- Closes the top of an analyzer's steel cabinet under a removable cover, and ties its walls together.
- Datum: the cabinet's front left corner; x right, y back. The deck's top is at z 0.
- Side panels' inner faces at x 1.5 and 321; M4 screws at y 80 and 380, z -8.5. Their front returns reach x 12 and 293.
- Rear panel's inner face at y 450.5; M4 screws at x 50 and 273, z -8.5.
- Inner walls below, M4 screws down into them: (40, 131), (283, 131), (181, 170), (181, 420).
- Cover's brackets on top, M4: (17, 32), (306, 32), (90, 433.6), (233, 433.6).
- A port on a 150 mm square shelf, centred at (95, 250), must lift out through the deck.
- Two snap-in connectors, 11 x 22 mm: (215, 300), (215, 345). Earth stud M4: (270, 160).
- Warm air from a furnace below. 250 a year.

Five walls have to be screwed to one flat sheet, so the deck is a shallow tray. It is laser-cut from 2 mm steel DC01, and its edges are bent down into four lips, 16 mm high. The lips carry the panels' screws and stiffen the sheet around its large opening.

The lips don't meet at the corners, so no corner welding is needed. The front lip runs from x 14 to 291 and stays clear of the side panels' returns.

The window is 156 mm square with 8 mm corner radii. That gives the 150 mm shelf 3 mm on each side when it is lifted out.

Panels and cover brackets screw into clinch nuts, because nobody can hold a loose nut inside the closed cabinet. The screws to the inner walls pass through plain 4.5 mm holes. The connector openings have 0.1 mm a side, so the connectors snap in firmly.

Powder coating keeps off rust; the earth point stays bare. The connector openings are masked too, with the rim under the connectors' flanges and catches on both faces: a coat of 0.06 to 0.1 mm would take up most or all of the 0.1 mm a side, and thicken the sheet that the catches must grip.

CAD program (CadQuery, mm):

```python
"""Deck. The port's shelf and the reactor are lifted out through its window.

Here z is measured from the bench, so the deck's top, the brief's z 0, is at z 387; x and y are the brief's.
"""

import math
import cadquery as cq


def tan(degrees):
    return math.tan(math.radians(degrees))


def both(half, middle=0):
    return (middle - half, middle + half)


CLEAR = {3: 3.4, 4: 4.5, 5: 5.5, 6: 6.6}
CLINCH = {3: (4.2, 6.3, 1.5), 4: (5.4, 7.9, 2), 5: (6.4, 8.7, 2)}  # clinch nuts: hole, outside and height
WALL = 3
DRAFT = 3
BLOCK_HOLE = 14
WIDTH, DEPTH, CASE_Z, SHEET, CHASSIS = 323, 452, (15, 387), 1.5, 2
HINGE_SHEET = 2  # the right panel carries the door and stops its swing
LIP, RETURN = 16, (12, 30)
SIDE_SCREWS, REAR_SCREWS = ((80, 380), (23.5, 378.5)), ((50, 273), (23.5, 378.5))
TOP_Z = 390
TOP_POSTS = [(x, 60) for x in both(WIDTH / 2 - WALL - BLOCK_HOLE, WIDTH / 2)]
ANGLE_HOLES = (-15, 10.2)
ANGLES = [(x, y - 13) for x, y in TOP_POSTS] + [(x, DEPTH - WALL - (CASE_Z[1] + ANGLE_HOLES[1] - TOP_Z) * tan(DRAFT)) for x in (90, 233)]
ANGLE_FEET = [(x, y + ANGLE_HOLES[0]) for x, y in ANGLES]
BULKHEAD_Y, PARTITION_X, REAR_Y = 120, 192, DEPTH - SHEET
WALL_SCREWS = [(x, BULKHEAD_Y + 11) for x in (40, 283)] + [(PARTITION_X - 11, y) for y in (170, 420)]
FURNACE = (95, 250)
FURNACE_W = 150
EARTH_STUD = (270, 160)
DECK_PLUGS = [(215, 300), (215, 345)]
DECK_PLUG = (11, 22)


def folded(plane, start, end, length):
    """Sheet with a lip bent down at start and at end, running over length along the plane's normal."""
    t, top = CHASSIS, CASE_Z[1]
    lip, r = top - LIP, 2 * CHASSIS
    return (
        plane.moveTo(start, lip)
        .lineTo(start, top - r)
        .tangentArcPoint((r, r))
        .lineTo(end - r, top)
        .tangentArcPoint((r, -r))
        .lineTo(end, lip)
        .lineTo(end - t, lip)
        .lineTo(end - t, top - r)
        .tangentArcPoint((-t, t))
        .lineTo(start + r, top - t)
        .tangentArcPoint((-t, -t))
        .lineTo(start + t, lip)
        .close()
        .extrude(length)
    )


def deck_top():
    return cq.Workplane("XY", origin=(0, 0, CASE_Z[1]))


# A tray with four lips
left, right, front, back = SHEET, WIDTH - HINGE_SHEET, SHEET, REAR_Y
y_span = (front + CHASSIS / 2 + 6, back - CHASSIS / 2 - 6)
x_span = (RETURN[0] + 2, WIDTH - RETURN[1] - 2)
tray = folded(cq.Workplane("XZ", origin=(0, y_span[1], 0)), left, right, y_span[1] - y_span[0]).union(
    folded(cq.Workplane("YZ", origin=(x_span[0], 0, 0)), front, back, x_span[1] - x_span[0])
)

# Clinch nut holes in the side lips, the rear lip and the flat
screw_z = SIDE_SCREWS[1][1]
side_holes = cq.Workplane("YZ").pushPoints([(y, screw_z) for y in SIDE_SCREWS[0]]).circle(CLINCH[4][0] / 2).extrude(WIDTH)
rear_holes = (
    cq.Workplane("XZ", origin=(0, DEPTH, 0))
    .pushPoints([(x, screw_z) for x in REAR_SCREWS[0]])
    .circle(CLINCH[4][0] / 2)
    .extrude(10)
)
angle_holes = deck_top().pushPoints(ANGLE_FEET).circle(CLINCH[4][0] / 2).extrude(3, both=True)

wall_holes = deck_top().pushPoints(WALL_SCREWS).circle(CLEAR[4] / 2).extrude(3, both=True)
earth_hole = deck_top().center(*EARTH_STUD).circle(4 / 2).extrude(3, both=True)

window = (
    deck_top()
    .center(*FURNACE)
    .rect(FURNACE_W + 6, FURNACE_W + 6)
    .extrude(3, both=True)
    .edges("|Z")
    .fillet(8)
)
plugs = deck_top().pushPoints(DECK_PLUGS).rect(DECK_PLUG[0] + 0.2, DECK_PLUG[1] + 0.2).extrude(3, both=True)

result = (
    tray.cut(side_holes)
    .cut(rear_holes)
    .cut(angle_holes)
    .cut(wall_holes)
    .cut(window)
    .cut(plugs)
    .cut(earth_hole)
)
```
